One housing serves all three motor drives of a stabilised camera mount: 180 a year. Datum: axis and front face, z rearward, in mm.

- Front: a ball bearing, 26 outside, 5 wide, flush with the face.
- Inside: a stator, 50 outside and 21 long, bonded in, shedding 35 W; 1 mm free in front of its windings.
- Rear: an end plate, 60 across, which holds the rear bearing, with a 50 mm spigot 1.5 long; four M2.5 screws on a 55 circle.
- Two of the three are clamped in a ring of 57 bore, entered front first, whose rear face must stop the housing at z = 18. An M3 key screw points at the axis at z = 11. The third drive hangs by its four M2.5 screws.
- In the two clamped drives a 4 mm stop pin stands in the front face at radius 22.5, held over 7 mm. Seen from the front, the key screw is a quarter turn clockwise from the pin; the M2.5 screws are at 45 degrees to both.

Torque is 2 N m at peak, and a hard landing bends the drive with 11 N m.

Bearing seat and stator bore must share one axis, or the air gap goes uneven. That calls for turning, here from both ends in 6061-T6, which also carries the stator's 35 W outward.

The length adds up from the front: 8 mm of floor and ledge, 21 mm of stator, 0.5 mm of air and 1.5 mm of spigot make 31 mm. The floor is 7 mm thick inside the ledge, which leaves the windings their millimetre and gives the stop pin its full grip. A lip behind the bearing takes axial load toward the rear; a pull toward the front goes through the rear bearing and presses the end plate onto the housing.

Outside there are two diameters. The front 18 mm fit the 57 mm ring, with 3.5 mm of wall. Behind them a shoulder steps up to 60 mm and stops the housing in its ring. That thicker rear wall, 5 mm, is where the M2.5 threads go, with 1.2 mm of metal on either side.

A 3.1 mm cross hole at z = 11 takes the key screw, so a loose clamp cannot let the drive turn.

The model, in CadQuery:

```python
"""Drive housing."""

import cadquery as cq

M_PITCH = {2: 0.4, 2.5: 0.45, 3: 0.5, 4: 0.7, 5: 0.8, 6: 1}
KEY_HOLE = 3.1
DOWEL_PRESS = 0.02
BEARING_PRESS = 0.01
DRIVE_D = 60
HOUSING_L = 31
DRIVE_PCD = 55
HOUSING_GROOVE, HOUSING_GROOVE_D = (5, 6), 56
RING_BORE, SHOULDER_Z, DRIVE_KEY_Z = 57, 18, 11       # the housing goes into its ring as far as the shoulder, and a screw keys it
DRIVE_BEARING = (17, 26, 5)                 # 6803
COIL_D = 50
COIL_Z = 8
STOP_PIN_R = 22.5
STOP_PIN_D = 4


def tapped(body, d, depth, pcd, z, count=4, start=45):
    """Blind threads, with three pitches of core hole beyond them."""
    for size, deep in ((d, depth), (d - M_PITCH[d], depth + 3 * M_PITCH[d])):
        body = (
            body.faces(">Z").workplane(origin=(0, 0, z))
            .polarArray(pcd / 2, start, 360, count)
            .hole(size, deep)
        )
    return body


SEAT_R = (DRIVE_BEARING[1] - BEARING_PRESS) / 2
LIP_R = DRIVE_BEARING[1] / 2 - 1.2
BEARING_W = DRIVE_BEARING[2]
HOUSING = [(SEAT_R, 0), (RING_BORE / 2 - 0.02, 0), (RING_BORE / 2 - 0.02, SHOULDER_Z), (DRIVE_D / 2 - 0.02, SHOULDER_Z), (DRIVE_D / 2 - 0.02, HOUSING_L),
           (COIL_D / 2, HOUSING_L), (COIL_D / 2, COIL_Z), (COIL_D / 2 - 1, COIL_Z), (COIL_D / 2 - 1, COIL_Z - 1), (LIP_R, COIL_Z - 1), (LIP_R, BEARING_W), (SEAT_R, BEARING_W)]
DRIVE_KEY = (0, RING_BORE / 2, DRIVE_KEY_Z)

housing = (
    cq.Workplane("XZ").polyline(HOUSING).close()
    .revolve(360, (0, 0, 0), (0, 1, 0))
    .faces(">Z").edges().chamfer(0.3)
    .faces("<Z").edges(cq.selectors.RadiusNthSelector(0)).chamfer(0.3)
    .faces("<Z").edges(cq.selectors.RadiusNthSelector(-1)).chamfer(0.5)
)

groove = (
    cq.Workplane("XY", origin=(0, 0, HOUSING_GROOVE[0]))
    .circle(DRIVE_D / 2).circle(HOUSING_GROOVE_D / 2)
    .extrude(HOUSING_GROOVE[1] - HOUSING_GROOVE[0])
)
housing = housing.cut(groove)

housing = tapped(housing, 2.5, 8, DRIVE_PCD, HOUSING_L)

stop_pin = cq.Workplane("XY", origin=(STOP_PIN_R, 0, 0)).circle((STOP_PIN_D - DOWEL_PRESS) / 2).extrude(COIL_Z)
key_hole = cq.Workplane("XZ", origin=DRIVE_KEY).circle(KEY_HOLE / 2).extrude(5)

result = housing.cut(stop_pin).cut(key_hole)
```
